This skin closes the rear of a wheeled robot's base and comes off whenever the battery or electronics need service. Heights are from the floor, angles from the front toward the robot's left (+x), about the base's centre.

- It meets the front skin in the axle plane, and the deck at 281.3 mm.
- Wheels: 150 mm across, axle at 75 mm, outer faces 196 mm out, tyre edges rounded 8 mm.
- Four M4 nuts on the frame hold it: at 126° and 234°, 85 mm high, behind a wall of 221 mm inner radius; at 152° and 208°, 253 mm high, behind one of 202 mm.
- A 28 mm brake-release knob at 180°, 258 mm high, stays on the frame.
- A service panel, 102 x 44 mm, is bonded outside at 180°, 215 mm high; its switches reach inward.
- Three ultrasonic sensors in 18 mm holes at 150°, 180° and 210°, 180 mm high; a 10 mm lead hole at 220°, 46 mm high, under the bumper band, which is bonded outside from 34 to 58 mm.
- Warm air must escape near the top.
- Yearly need: 300.

Service decides the openings. The knob stays behind, so its hole is 30 mm: the skin draws off over it with 1 mm to spare all round. The four screws enter from outside through 5.5 mm holes. That leaves an M4 screw 0.75 mm of play on every side for the spread of a formed part, while its 7.6 mm head still covers the hole.

I form it from ABS with a 3 mm wall, since 300 large, plain shells a year don't repay an injection mould. The low part keeps a radius of 224 mm, because the tyre edges reach 208 mm; above the wheels it draws in to 205 mm.

The panel's opening is 86 x 28 mm, which leaves an 8 mm rim all round for the adhesive. Eight upright slots, 6 x 24 mm, sit beside the knob at 260 mm, where warm air gathers. Slots and panel opening are routed; the round holes are drilled in a jig.

CAD program (FreeCAD, mm):

```python
"""Base back."""

import math
import FreeCAD as App
import Part
from FreeCAD import Vector

HEAVY = 6.35
FORMED_WALL = 3
CLEAR = {2: 2.4, 2.5: 2.9, 3: 3.4, 4: 4.5, 5: 5.5, 6: 6.6, 8: 9}
BASE_R, FENDER_R, SKIRT_Z, BASE_TOP = 205, 224, 20, 281
FENDER_START, FENDER_RUN, FENDER_ROUND, FENDER_BLEND = 31, 130, 70, 0.44  # start in degrees from the front
FENDER_Z = (128, 146)  # half way up its shoulder, in front and from the wheels on
BAND_Z = 34
BAND_H = 24
SONAR_D = 18
REAR_SONARS, REAR_SONAR_Z = (150, 180, 210), 180
BUMPER_LEADS, BUMPER_LEAD_D, BUMPER_LEAD_Z = (-68, 220), 10, BAND_Z + BAND_H / 2  # the holes, under the band, pass a plug of 7.8 x 4.5
PANEL_W, PANEL_H, PANEL_Z = 102, 44, 215  # start button, switch and charge socket
RELEASE_Z = 258
RELEASE_WAY_D = 30
REAR_VENT, REAR_VENTS = (6, 24), [(side * x, 260) for side in (-1, 1) for x in range(30, 76, 15)]
CHASSIS_Z = 100
UPPER_Z = 232
UPPER_TOP = UPPER_Z + HEAVY
LOW_BRACKETS = (126, 234)
HIGH_BRACKETS = (152, 208)
SHELL_SCREW_Z = 15


def rim(radius, degrees):
    """A point of the base, measured from the front toward +x."""
    return radius * math.sin(math.radians(degrees)), -radius * math.cos(math.radians(degrees))


def ease(t):
    t = min(max(t, 0), 1)
    return t * t * (3 - 2 * t)


def base_radius(degrees, z, inset=0):
    """The base's wall, which swells into a fender over the wheels."""

    def skin(a, h):
        top = FENDER_Z[0] + (FENDER_Z[1] - FENDER_Z[0]) * ease((abs(a) - 45) / 42)
        along = math.radians(abs(a) - FENDER_START) * BASE_R
        corner = math.hypot(max(1 - along / FENDER_RUN, 0), max(1 - (top - h) / FENDER_ROUND, 0))
        return BASE_R + (FENDER_R - BASE_R) * ease((1 - corner) / FENDER_BLEND + 0.5)

    up = (skin(degrees, z + 1) - skin(degrees, z - 1)) / 2
    around = (skin(degrees + 0.5, z) - skin(degrees - 0.5, z)) / math.radians(BASE_R)
    return skin(degrees, z) - inset * math.sqrt(1 + up * up + around * around)


def base_line(middle, z, inset, half=89.9):
    angles = [middle + half * k / 24 for k in range(-24, 25)]
    points = [Vector(*rim(base_radius(180 - abs(180 - abs(a)), z, inset), a), z) for a in angles]
    curve = Part.BSplineCurve()
    curve.interpolate(Points=points, Parameters=[float(k) for k in range(49)])
    return curve


def base_strip(middle, z, outer, inner, half=89.9):
    a, b = base_line(middle, z, outer, half), base_line(middle, z, inner, half)
    return Part.Wire([
        a.toShape(),
        Part.LineSegment(a.EndPoint, b.EndPoint).toShape(),
        b.toShape(),
        Part.LineSegment(b.StartPoint, a.StartPoint).toShape(),
    ])


PANEL_OPENING = (PANEL_W - 16, PANEL_H - 16)
OPENING_R = 5
BASE_LEVELS = [SKIRT_Z + (BASE_TOP - SKIRT_Z) * k / 40 for k in range(41)]


def radial_holes(angles, z, d):
    return [Part.makeCylinder(d / 2, 40, Vector(*rim(BASE_R - 15, a), z), Vector(*rim(1, a), 0)) for a in angles]


def panel_opening(y, depth):
    w, h = PANEL_OPENING
    box = Part.makeBox(w, depth, h, Vector(-w / 2, y - depth, PANEL_Z - h / 2))
    corners = [
        e for e in box.Edges
        if abs(abs(e.CenterOfMass.x) - w / 2) < 1e-6 and abs(abs(e.CenterOfMass.z - PANEL_Z) - h / 2) < 1e-6
    ]
    return box.makeFillet(OPENING_R, corners)


def vent(x, z, y, depth):
    r = REAR_VENT[0] / 2
    s = REAR_VENT[1] / 2 - r
    right_low, right_high = Vector(x + r, y, z - s), Vector(x + r, y, z + s)
    left_low, left_high = Vector(x - r, y, z - s), Vector(x - r, y, z + s)
    outline = Part.Wire([
        Part.LineSegment(right_low, right_high).toShape(),
        Part.Arc(right_high, Vector(x, y, z + s + r), left_high).toShape(),
        Part.LineSegment(left_high, left_low).toShape(),
        Part.Arc(left_low, Vector(x, y, z - s - r), right_low).toShape(),
    ])
    return Part.Face(outline).extrude(Vector(0, -depth, 0))


shell = Part.makeLoft([base_strip(180, z, 0, FORMED_WALL) for z in BASE_LEVELS], True, False, False, 8)

cutters = radial_holes(REAR_SONARS, REAR_SONAR_Z, SONAR_D)
cutters += radial_holes(BUMPER_LEADS[1:], BUMPER_LEAD_Z, BUMPER_LEAD_D)
cutters += radial_holes(LOW_BRACKETS, CHASSIS_Z - SHELL_SCREW_Z, CLEAR[5])
cutters += radial_holes(HIGH_BRACKETS, UPPER_TOP + SHELL_SCREW_Z, CLEAR[5])
cutters += radial_holes([180], RELEASE_Z, RELEASE_WAY_D)
cutters.append(panel_opening(BASE_R + 10, 40))
cutters += [vent(x, z, BASE_R + 10, 40) for x, z in REAR_VENTS]

result = shell.cut(cutters)
Part.show(result)
```
